In a robot joint, a hollow motor shaft turns at up to 3,000 rpm round a slow inner tube. This sleeve extends the shaft's end. It carries a magnetic ring that reports the motor's angle, and a small bearing that centres the tube.

Datum: the sleeve's rear face, on the axis; distances run forward.

- Bearing: 15 mm outside, 4 mm wide, flush with the rear face.
- Magnetic ring: bore 17 mm, 3 mm wide, flush with the rear face and concentric with the shaft.
- The shaft ends 4.5 mm forward. It is 14.02 mm across, with one flat 6.65 mm from the axis.
- A fixed brake with an 18 mm bore begins 4 mm forward, and a brake disc's hub on the shaft begins 8 mm forward.
- Loads are slight: the ring's inertia and the tube's end.
- Nothing magnetic beside the ring.
- Dry and enclosed. 1,200 a year.

Everything here hangs on two bores and the outside sharing one axis, so all three are turned in one chucking. The material is aluminium, which is not magnetic and cuts quickly.

The rear bore is 14.99 mm and 4 mm deep, a light press fit for the bearing. Behind it the bore narrows to 14.07 mm, which leaves 0.05 mm on diameter for adhesive on the shaft. The step of about 0.46 mm stops the bearing, but nothing on the sleeve stops the shaft. So the sleeve is glued with the shaft's end pointing down. It rests on the floor of a cup gauge 4 mm deep, whose rim is held against the brake's rear face while the adhesive cures, and its own weight keeps the bearing 0.5 mm off the shaft's end. The adhesive goes on the shaft, where the sleeve wipes any surplus away from the bearing.

The sleeve is 7.5 mm long and so overlaps the shaft by 3 mm. Less the chamfers and the flat, that gives about π × 14 × 2.4 × 0.9 = 95 mm² of glued surface, ample for so light a ring, and it stops 0.5 mm short of the brake disc's hub.

Outside it is 16.95 mm, again with a glue gap under the 17 mm ring, and runs 0.5 mm clear of the brake's bore. The wall round the bearing is just under 1 mm.

The model, in FreeCAD:

```python
"""Encoder hub."""

import FreeCAD as App
import Part
from FreeCAD import Vector

SHAFT_TAIL = 14
TUBE_BEARING_D = 15
TUBE_BEARING_W = 4
ENCODER_HUB_D = 17
ENCODER_HUB_LAP = 3
TIGHT = 0.02
BEARING_FIT = 0.01
BOND = 0.05


def turned(points):
    """Revolves a profile of (radius, z) corners about z."""
    corners = [Vector(radius, 0, z) for radius, z in points]
    face = Part.Face(Part.makePolygon(corners + corners[:1]))
    return face.revolve(Vector(0, 0, 0), Vector(0, 0, 1), 360)


r, seat, bore, end = (ENCODER_HUB_D - BOND) / 2, (TUBE_BEARING_D - BEARING_FIT) / 2, (SHAFT_TAIL + TIGHT + BOND) / 2, TUBE_BEARING_W + 0.5 + ENCODER_HUB_LAP
hub = turned([(seat + 0.3, 0), (r - 0.3, 0), (r, 0.3), (r, end), (bore + 0.3, end), (bore, end - 0.3), (bore, TUBE_BEARING_W), (seat, TUBE_BEARING_W), (seat, 0.3)])

result = hub
Part.show(result)
```
